A valve box that rides on a carriage has a hatch in its back, through which cables are laid during assembly. The hatch then has to be closed against dust and hands, and opened again only for repairs. Datum: the middle of the hatch's lower edge.

- Hatch: 280 mm wide, 170 mm high
- Six M4 nuts sit behind the box's wall, 151 mm to either side, at heights of 8, 85 and 162 mm
- Below the hatch, 12 mm holes for a screwdriver must stay free; their centres are 20 mm below the datum, 150 mm to the left and 170 mm to the right
- The box's back extends 178 mm to either side and up to 200 mm
- Acceleration 2.7 m/s² in normal running, about 16 m/s² when the drive brakes the carriage past the end of its stroke; 200 a year

A flat sheet over the hatch is the simplest closure, so there is nothing to bend or weld. It is 1.5 mm DC01, laser-cut, brushed and powder-coated.

The size follows from what lies around the hatch. At the sides it overlaps by 21 mm, which takes in the screws and leaves 10 mm beyond their centres. Above and below it overlaps by 10 mm. Much more at the bottom would cover part of the left screwdriver hole, whose upper edge is only 4 mm further down. That makes 322 x 190 mm, about 0.7 kg.

The holes are 5 mm for M4 screws, which leaves 0.5 mm of play all round for nuts that have moved in a welded box. There is no seal, so fine dust can still creep in along the long edges between the screws.

The model, in CadQuery:

```python
"""Back cover. Closes the hatch through which the loom is laid."""

import cadquery as cq

SIDES = (-1, 1)
SHEET = 1.5
EDGE_BREAK = 0.3  # on the cut edges that a hand meets, where the piece is too large to tumble
HATCH_W, HATCH_H, HATCH_HOLES = 280, 170, [(151 * s, z) for s in SIDES for z in (8, 85, 162)]

holes = cq.Workplane("XZ").pushPoints(HATCH_HOLES).circle(5 / 2).extrude(-SHEET)

result = (
    cq.Workplane("XZ", origin=(0, 0, HATCH_H / 2))
    .rect(HATCH_W + 2 * 21, HATCH_H + 2 * 10)
    .extrude(-SHEET)
    .edges("|Y")
    .fillet(4)
    .faces("|Y")
    .edges()
    .chamfer(EDGE_BREAK)
    .cut(holes)
)
```
